- Cargo box under a drone, carried by hand between flights. Datum: centre of the rim's top; x along the drone's loading direction.
- Holds 10 kg, at 3 g in a hard landing, and a parcel of 300 × 340 × 200 mm (340 along y).
- Lid: its skirt, 389 × 439 mm inside, drops 10 mm over the rim. Its seal needs a flat rim from 360 × 410 to 376 × 426 mm.
- Eight latches on upright faces, screws 17 mm below the rim: on the ±y sides at x = ±60, on the ±x sides at y = ±85, each with M4 screws 14 mm either side.
- Handle brackets on the ±x walls at y = ±105: M4, 51 and 108 mm down.
- Floor plate, 3 mm, below: M4 at (±130, ±155).
- The ground is 329 mm below the rim; 70 mm must stay clear.
- Rain, knocks. 50 a year.

Fifty a year will not pay for an injection mould, so I mould it rotationally in HDPE, which also takes knocks well. That asks for an even 3 mm wall, generous radii and 3° of draft.

The walls measure 362 × 412 mm just under the rim, and the tub is 242 mm deep. The rim steps out 12 mm on a 45° slope and then stands upright for 26 mm, which gives the latches a true face. A ledge turns inward at the top as the seal's seat; routing the mouth to 336 × 386 mm leaves 22 mm of it flat and the parcel still passes.

The lid's skirt sets the size of the rim. At 388 × 438 mm it would have 0.5 mm a side in the skirt, while rotational moulding holds ±0.5% at best, 2.2 mm on 438, so a large tub, 440.2 mm long, would not take its lid. The rim therefore measures 386 × 436 mm, with its top edge rounded to only 3 mm to keep the seal's flat; held to ±0.5% on a cooling frame, it is at most 388 × 438.2 mm and enters, and at least 384 × 433.8 mm, still flat out to 378 × 427.8 mm. To keep the latches clear of the skirt, I ask their designer for packing that brings them out to 388 × 438 mm: 1 mm under each at the drawn size, up to 2 mm on a small tub.

Thin HDPE walls bulge. Eight ribs on each ±y wall, 8 to 9 mm high under the rim and tapering downward, stiffen them, and the wall follows the ribs inside. Two panels raised 4 mm stiffen the bottom.

HDPE holds threads badly, so the 28 screw points are 5.6 mm holes for press-in nuts.

CAD program (build123d, mm):

```python
"""Box tub. Origin at the centre of the underside, z up; the brief's datum, the rim's top, is at z = 242."""

import math
from build123d import *

BOX, BOX_CORNER, BOX_H, BOX_WALL, BOX_DRAFT, BOX_EDGE = (366, 416), 36, 242, 3, 3, 12
RIM_OUT, RIM_H, RIM_SLOPE, LEDGE = 10, 26, 12, 25  # moulded 0.5% large, the rim still enters the lid's skirt
SEAT_EDGE = 3  # the rim's top edge, small to keep the seal's seat flat
RIM_EDGE, FLOOR_STEP, FLOOR_STEP_H = 6, (220, 110), 4  # two steps stiffen the bottom
RIB_R, RIB_H, RIB_FLANK = 6, 10, 22
RIBS = [(72, 140, 2), (94, 120, 2), (116, 95, 0), (138, 70, 0)]  # along the wall; length; height of the ridge that runs on to the bottom
FLOOR_SCREWS = (260, 310)
LATCH_X, LATCH_Y = 60, 85  # two latches on each wall, all equally far from the corners
LATCH_DOWN = 17
LATCH_SCREW = 14
HANDLE_Y = 105
HANDLE_DOWN = 76
LUG_SCREWS = (25, -32)
INSERT_D = 5.6


def polar(r, angle):
    return r * math.cos(math.radians(angle)), r * math.sin(math.radians(angle))


def corners(size, x=0, y=0):
    """The four corners of a rectangle about x, y."""
    return [(x + i * size[0] / 2, y + j * size[1] / 2) for i in (-1, 1) for j in (-1, 1)]


def facing(point, way):
    """The place of a screw whose head bears at point and looks along way."""
    return Location(Plane(origin=point, z_dir=way))


def box_outline(grow, z):
    """The box's plan, grown all round, at a height."""
    with BuildSketch(Plane.XY.offset(z)) as s:
        RectangleRounded(BOX[0] + 2 * grow, BOX[1] + 2 * grow, BOX_CORNER + grow)
    return s.sketch


def wall(angle):
    """On the tub's wall that looks toward angle, at its top: x along it, y up it, z out of it."""
    return Rot(0, 0, angle + 90) * Pos(0, -BOX[round(angle / 90) % 2] / 2, BOX_H) * Rot(90 + BOX_DRAFT, 0, 0)


def rim(angle):
    """On the rim's upright face, level with the latches' screws."""
    return Rot(0, 0, angle + 90) * Pos(0, -BOX[round(angle / 90) % 2] / 2 - RIM_OUT, BOX_H - LATCH_DOWN) * Rot(90, 0, 0)


def wall_rib(length, ridge, inset):
    """A rib that tapers down the wall, to nothing or to a low ridge; the moulding follows it inside."""
    (x, rise), sunk = polar(RIB_R - inset, RIB_FLANK), -BOX_WALL - RIB_R

    def cross_section(y, crown):
        z = crown - RIB_R + rise
        foot = x + (z - sunk) * math.tan(math.radians(RIB_FLANK))
        flanks = Wire.make_polygon([(x, y, z), (foot, y, sunk), (-foot, y, sunk), (-x, y, z)], close=False)
        return Wire([Edge.make_three_point_arc((-x, y, z), (0, y, crown - inset), (x, y, z)), *flanks.edges()])
    end, bottom = -RIM_H - RIM_SLOPE - length, BOX_EDGE - BOX_H
    run_out = [(end + 20, ridge), (bottom + 10, ridge), (bottom, -0.5)] if ridge else [(end, -0.5)]
    return Solid.make_loft([cross_section(*level) for level in [(-RIM_H + 6, RIB_H), *run_out]], ruled=True)


def tub_body(inset):
    """The tub as the mould has it, or the room that a wall of inset leaves in it."""
    lean, knee = math.tan(math.radians(BOX_DRAFT)), inset * math.tan(math.radians(22.5))
    foot = BOX_H - RIM_H - RIM_SLOPE + knee
    levels = [(-(BOX_H - inset) * lean, inset), (-(BOX_H - foot) * lean, foot), (RIM_OUT, BOX_H - RIM_H + knee), (RIM_OUT, BOX_H - inset)]
    sections = [box_outline(grow - inset, z) for grow, z in levels]
    ribs = [wall(a) * Pos(s * x, 0) * wall_rib(length, ridge, inset) for a in (90, 270) for x, length, ridge in RIBS for s in (-1, 1)]
    with BuildPart() as part:
        loft(sections, ruled=True)
        fillet(part.edges().group_by(Axis.Z)[0], BOX_EDGE - inset)
        if inset < SEAT_EDGE:  # inside the wall this edge is sharp
            fillet(part.edges().group_by(Axis.Z)[-1], SEAT_EDGE - inset)
        for (_, z), radius in zip(levels[1:3], (RIM_EDGE + inset, RIM_EDGE - inset)):
            fillet(part.edges().filter_by_position(Axis.Z, z - 0.01, z + 0.01), radius)
        add(ribs)
        with BuildSketch(Plane.XY.offset(inset - 1)):
            with GridLocations(0, FLOOR_STEP[1] + 40, 1, 2):
                RectangleRounded(FLOOR_STEP[0] + 2 * knee, FLOOR_STEP[1] + 2 * knee, 20 + knee)
        extrude(amount=FLOOR_STEP_H + 1, taper=45, mode=Mode.SUBTRACT)
    return part.part


LUGS = [wall(a) * Pos(s * HANDLE_Y, -HANDLE_DOWN) for a in (0, 180) for s in (-1, 1)]
LATCHES = [rim(a) * Pos(s * along, 0) for a, along in ((90, LATCH_X), (270, LATCH_X), (0, LATCH_Y), (180, LATCH_Y)) for s in (-1, 1)]
LUG_NUTS = [lug * Pos(0, y) for lug in LUGS for y in LUG_SCREWS]
LATCH_NUTS = [latch * Pos(s * LATCH_SCREW, 0) for latch in LATCHES for s in (-1, 1)]
FLOOR_NUTS = [facing((x, y, 0), (0, 0, -1)) for x, y in corners(FLOOR_SCREWS)]
TUB_NUTS = LUG_NUTS + LATCH_NUTS + FLOOR_NUTS

outside, room, mouth = tub_body(0), tub_body(BOX_WALL), box_outline(RIM_OUT - LEDGE, BOX_H)
with BuildPart() as part:
    add(outside)
    add(room, mode=Mode.SUBTRACT)
    extrude(mouth, amount=-2 * BOX_WALL, mode=Mode.SUBTRACT)
    with Locations(*TUB_NUTS):
        Hole(INSERT_D / 2, BOX_WALL + 2)

result = part.part
```
